In a load-carrying robot, the weight on each corner of the lift passes to a pivot pin, on which a wheel arm swings. This part is the pin's main support. Measure from the pin's axis.
- Pin: 25 mm, level, 40 mm above a steel base plate.
- Above: the steel seat of the lift, its underside 72 mm up. It runs from 125 mm towards the wheel axle to 15 mm the other way.
- The arm hangs outboard of this support, so the pin pushes up here with 4.9 kN.
- A keeper plate locks the pin. It lies against the inboard face and is held by two M6 screws, 38 mm apart and 19.5 mm above the axis.
- The pin's hole must line up with a second support 72 mm inboard.
- Yearly need: 800.

The main forces lie in one upright plane, so a laser-cut plate of 8 mm S235, welded at top and foot, does the job. The pin's 4.9 kN gives 4,900 / (25 × 8) = 25 MPa in the hole.

The lift's seat lies mostly to one side of the pin. The plate therefore leans that way: its foot is 70 mm long and centred under the pin, while its top edge is 115 mm long and reaches 100 mm towards the axle. That holds the seat along most of its length.

The pin's hole is reamed after welding, together with the hole in the inboard support, so weld distortion cannot tilt the pin. The keeper's M6 holes are tapped in this same plate, 8 mm deep. The keeper then sits against the support nearest the arm, and the weld between the two supports does not change the arm's end float.

CAD program (CadQuery, mm):

```python
"""Cheek. Takes the load from the lift's seat to the pivot pin.

Drawn flat: x runs from the wheel axle and y up from the floor, so the pin's axis is at (200, 70).
"""

import cadquery as cq

CLEARANCE = 25
BASE_T = 5
BASE_TOP = CLEARANCE + BASE_T
WEB_TOP = 142
CHEEK, CHEEK_T = ((165, BASE_TOP), (235, BASE_TOP), (235, 115), (215, WEB_TOP), (100, WEB_TOP), (100, 125)), 8
PIVOT_Y = 200
PIVOT_Z = 70
PIVOT_D = 25
KEEPER = (60, 22, 5)
KEEPER_DEPTH = 4
KEEPER_SCREWS = 38

KEEPER_Z = PIVOT_Z + PIVOT_D / 2 - KEEPER_DEPTH + KEEPER[1] / 2
KEEPER_HOLES = [(PIVOT_Y + KEEPER_SCREWS / 2, KEEPER_Z), (PIVOT_Y - KEEPER_SCREWS / 2, KEEPER_Z)]

cheek = (
    cq.Workplane("XY")
    .polyline(CHEEK)
    .close()
    .moveTo(PIVOT_Y, PIVOT_Z)
    .circle(PIVOT_D / 2)
    .pushPoints(KEEPER_HOLES)
    .circle(6 / 2)
    .extrude(CHEEK_T)
)

result = cheek
```
